- The moving stem of a spring-loaded suction cup. Datum: the top face of the head that it carries, z up.
- It slides in a greased brass guide, bored 7 mm H7, which reaches from z = 22 to z = 41 mm.
- Rest position: an M5 nylon-insert nut (6.2 mm high) and washer (10 mm outside, 5.3 mm bore, 1 mm thick) land on the guide's top. The nut is tightened to 1.5 N m.
- From rest it rises 10 mm, then must stop solidly.
- A spring under the guide pushes it down: 10.5 mm outside, 8.9 mm inside, 18 mm long at rest, 5.6 mm when closed.
- The head screws in from below with an M5 stud 7 mm long and thread locker; a spanner must be able to hold against it.
- It hangs 7.4 N in the lift. Yearly need: 2,400.

All but one feature is round, so the rod is turned from 303 stainless bar, which cuts well and doesn't rust in the guide. The exception is a hexagon at the foot, 8 mm across flats, milled afterwards for the spanner.

Above it a 10.5 mm flange carries the spring. A shoulder of 8.5 mm fits inside the coils and ends at z = 12 mm. It meets the guide after 10 mm, when the spring is still 8 mm long, so the coils never close.

The guide length is 6.96 mm in diameter, for 0.04 mm of play. It ends level with the guide's top, and the washer is clamped on that end. The ledge is 16 mm², so 1.5 kN from the nut gives 94 MPa. A short pilot centres the washer, and a thread relief reaches into the nut so that it seats fully.

The foot is tapped 8.3 mm deep for the 7 mm stud. The drill's tip stops below the guide length, which stays solid.

The part in CadQuery (millimetres):

```python
"""Rod. From its foot: spanner hexagon, spring seat, stroke stop, guide, thread for the stop nut."""

from math import radians, sqrt, tan
import cadquery as cq

M5, M5_PITCH, M5_AF = 5, 0.8, 8
M5_DRILL = M5 - M5_PITCH
M5_LEAD, M5_MOUTH = 0.6, 0.3
RELIEF_D, RELIEF_W = 3.8, 1.2
DRILL_POINT = 118
SLEEVE_L = 19  # length of the brass guide
SLEEVE_PROUD = 11  # from PLATE_Z up to the guide's top
SLEEVE_BORE = 7  # reamed H7 and greased: the brass itself guides the rod
STROKE = 10
ROD_D = SLEEVE_BORE - 0.04  # running fit
ROD_HEX_H = 3
FLANGE_D, FLANGE_T = 10.5, 1
SHOULDER_D = 8.5
ROD_THREAD = 7.5  # through the stop nut's nylon insert
ROD_PILOT = 0.6  # centres the washer, below the thread's relief
ROD_TAP, ROD_DRILL = 8.3, 10
HEAD_H = 9
CUP_H = 19
PLATE_Z = 58
SLEEVE_TOP = PLATE_Z + SLEEVE_PROUD
SLEEVE_Z = SLEEVE_TOP - SLEEVE_L
ROD_Z = CUP_H + HEAD_H
ROD_SEAT = ROD_HEX_H + FLANGE_T
ROD_SHOULDER = SLEEVE_Z - STROKE - ROD_Z
ROD_GUIDE = SLEEVE_TOP - ROD_Z
ROD_L = ROD_GUIDE + ROD_THREAD


def corner_r(across_flats):
    return across_flats / sqrt(3)


def point_h(drill):
    return drill / 2 / tan(radians(DRILL_POINT / 2))


rod = (
    cq.Workplane("XY")
    .polygon(6, 2 * corner_r(M5_AF)).extrude(ROD_HEX_H)
    .faces(">Z").workplane().circle(FLANGE_D / 2).extrude(FLANGE_T)
    .faces(">Z").workplane().circle(SHOULDER_D / 2).extrude(ROD_SHOULDER - ROD_SEAT)
    .faces(">Z").workplane().circle(ROD_D / 2).extrude(ROD_GUIDE - ROD_SHOULDER)
    .faces(">Z").workplane().circle(M5 / 2).extrude(ROD_THREAD)
    .faces(">Z").edges().chamfer(M5_LEAD)
)

# The thread runs out in a relief, so that the nut seats on the washer
relief = (
    cq.Workplane("XY", origin=(0, 0, ROD_GUIDE + ROD_PILOT))
    .circle(ROD_D / 2).circle(RELIEF_D / 2).extrude(RELIEF_W)
)

# Blind thread for the head's stud, so that the guide length stays solid
stud_hole = (
    cq.Workplane("XZ")
    .polyline([(0, 0), (M5 / 2, 0), (M5 / 2, ROD_TAP), (M5_DRILL / 2, ROD_TAP), (M5_DRILL / 2, ROD_DRILL),
               (0, ROD_DRILL + point_h(M5_DRILL))])
    .close()
    .revolve(360, (0, 0), (0, 1))
)

rod = rod.cut(relief).cut(stud_hole)
rod = rod.faces("<Z").edges("%CIRCLE").chamfer(M5_MOUTH)

result = rod
```
